At each end of a carriage, 6 mm balls must leave their loaded rows and turn back into return bores. One piece per end does this for both sides; 4,800 yearly. Datum: carriage end face, centreline, ball-centre height.

- Rows at y ±32, bores at ±19. Balls pass either way at 0.4 m/s, greased.
- Base tracks beside the rows: 90° vees fitting the balls, with a root slot 3.5 mm wide, 5.5 mm from the ball centres. Base walls at ±33, floor 12 mm below.
- End face: M3 at (±7.5, -3); 3 mm holes, 4 mm deep, at (±12.5, -5).
- Each turn's inside is a half-round, 6.5 mm across and 13.4 mm high, with two 1.6 mm pegs 5.1 mm above and below centre, reaching 6.5 mm out.
- 1 mm wires at y ±35.75 end 7 mm beyond the face.
- A nut flange, 41 mm wide with flats 30 mm apart, passes through, centred 17 mm up.

Balls rub through the turns, and the shape is all curves, so it is moulded in acetal, which slides well and needs no machining.

Each turn is a round channel 6.5 mm across on a 6.5 mm radius, from row to bore. It gives the balls 0.25 mm all round, with a 2.1 mm wall outside, which thins to 1.3 mm beside the return bore, where the corner is cut away for the nut's flange. It is open towards the carriage, so the core can leave. The half-round drops into a seat there, and its pegs press into 1.5 mm holes.

Scoops reach into the base's tracks with 0.35 mm play and lift the balls out. They start 3.2 mm from the end face, and holes 4 mm deep in them hold the wires' ends.

A bridge 3.5 mm thick joins both sides. It stays low, and the inner corners are cut away, so the nut's flange passes. Two pegs on the back locate the cap before its two M3 screws hold it.

The part in CadQuery (millimetres):

```python
"""Return cap. On the carriage's end face, with z = 0 at the balls' centres."""

import math
import cadquery as cq

DRAFT = 1
LEAD_IN = 0.5
CLEAR = {2: 2.4, 3: 3.4, 4: 4.5}
BALL_D = 6
TRACK_Y, TRACK_Z = 32, 23
RELIEF_W, RELIEF_DEPTH, RELIEF_R = 3.5, 5.5, 1.5  # the wheel's run-out at the vee's root; it carries grease, and the retaining wire runs in it
TURN_R, RETURN_D = 6.5, 6.5
TURN_Y, RETURN_Y = TRACK_Y - TURN_R, TRACK_Y - 2 * TURN_R
WIRE_D = 1
WIRE_Y = TRACK_Y + RELIEF_DEPTH - RELIEF_W / 2
WIRE_SEAT = 4
CARRIAGE_TOP = 82
BLOCK_ZS = (15, 31)
POCKET_R = 4.5
RECESS_Y = 21
RECESS_Z = 24
RECESS_SLOPE = (7, 9)
CAP_SCREW, CAP_PEG, PEG_D, PEG_L = (7.5, 20), (12.5, 18), 3, 3
BRIDGE_T, BRIDGE_TOP, TURN_WALL, TURN_H, CAP_Y = 3.5, 23.5, 2.1, 14, 32.5
SCOOP_XS, SCOOP_PLAY = (3.2, 9), 0.35
INSERT_R, INSERT_PLAY, INSERT_PEG_D, INSERT_PEG_Z, INSERT_PEG_X, INSERT_PRESS = TURN_R - RETURN_D / 2, 0.05, 1.6, 5.1, 6.5, 0.1


def across(x, way=1):
    """The plane across the travel at x, facing forward or back; its sketch has z upward."""
    return cq.Workplane(cq.Plane(origin=(x, 0, 0), xDir=(0, way, 0), normal=(way, 0, 0)))


def mirrored(half):
    """A whole outline from its right half, which runs from the bottom to the top."""
    return half + [(-y, z) for y, z in reversed(half)]


def rounded(points, width, height, radius):
    """A sketch of rectangles with rounded corners, centred on the points."""
    return cq.Sketch().push(points).rect(width, height).reset().vertices().fillet(radius)


def both_sides(y, z):
    return [(-y, z), (y, z)]


RECESS = [(RECESS_Y - RECESS_SLOPE[0], RECESS_Z), (RECESS_Y, RECESS_Z + RECESS_SLOPE[1]), (RECESS_Y, CARRIAGE_TOP)]


def turn_pocket():
    """The way round at one side of a return cap, with the seat and peg holes of its guide; the axis is upright."""
    r, rim = RETURN_D / 2, TURN_R + RETURN_D / 2
    pegs = (
        across(0)
        .pushPoints([(0, s * INSERT_PEG_Z) for s in (-1, 1)])
        .circle((INSERT_PEG_D - INSERT_PRESS) / 2)
        .extrude(INSERT_PEG_X + LEAD_IN)
    )
    return (
        cq.Workplane("XY")
        .cylinder(RETURN_D, rim)
        .edges("%CIRCLE")
        .fillet(r - 0.01)
        .union(cq.Workplane("XY").cylinder(TURN_H, INSERT_R + INSERT_PLAY))
        .union(pegs)
    )


def scoops():
    """What fills both tracks of the base, with play all round."""
    length = SCOOP_XS[1] - SCOOP_XS[0]
    vees = (
        across(SCOOP_XS[0])
        .pushPoints(both_sides(TRACK_Y, 0))
        .polygon(4, math.sqrt(2) * (BALL_D - 2 * SCOOP_PLAY))
        .extrude(length, taper=0.6)
    )
    reliefs = rounded(
        both_sides(TRACK_Y, 0),
        2 * (RELIEF_DEPTH - SCOOP_PLAY),
        RELIEF_W - 2 * SCOOP_PLAY,
        RELIEF_R - SCOOP_PLAY,
    )
    return vees.union(across(SCOOP_XS[0]).placeSketch(reliefs).extrude(length, taper=0.6))


reach = TURN_R + RETURN_D / 2 + TURN_WALL
cap = (
    across(0)
    .pushPoints(both_sides((CAP_Y + TURN_Y - reach) / 2, 0))
    .rect(CAP_Y - TURN_Y + reach - 0.2, TURN_H)
    .extrude(reach, taper=DRAFT)
    .intersect(
        cq.Workplane("XY")
        .pushPoints([(0, s * TURN_Y) for s in (-1, 1)])
        .circle(reach)
        .extrude(TURN_H, both=True)
    )
)
cap = cap.union(scoops())  # the scoops lift the balls out of the base's tracks

# the bridge passes under the nut
bridge = rounded(
    [(0, (BLOCK_ZS[0] + BRIDGE_TOP) / 2 - TRACK_Z)], 2 * RETURN_Y, BRIDGE_TOP - BLOCK_ZS[0], 1
)
cap = cap.union(across(0).placeSketch(bridge).extrude(BRIDGE_T, taper=DRAFT))

flange = mirrored([(y, z - TRACK_Z) for y, z in RECESS])  # the nut's flange passes here
flange = cq.Sketch().polygon(flange + flange[:1]).vertices("not >Y").fillet(POCKET_R)
cap = cap.cut(across(0).placeSketch(flange).extrude(reach, taper=-DRAFT))

for s in (-1, 1):
    cap = cap.cut(turn_pocket().translate((0, s * TURN_Y, 0)))

wire_seats = (
    across(SCOOP_XS[0])
    .pushPoints(both_sides(WIRE_Y, 0))
    .circle((WIRE_D + 0.05) / 2)
    .extrude(WIRE_SEAT)
)
pegs = (
    across(0, -1)
    .pushPoints(both_sides(CAP_PEG[0], CAP_PEG[1] - TRACK_Z))
    .circle((PEG_D - 0.05) / 2)
    .extrude(PEG_L, taper=3)
)
screw_holes = (
    across(0)
    .pushPoints(both_sides(CAP_SCREW[0], CAP_SCREW[1] - TRACK_Z))
    .circle(CLEAR[3] / 2)
    .extrude(BRIDGE_T, taper=DRAFT)
)

result = cap.cut(wire_seats).union(pegs).cut(screw_holes)
```
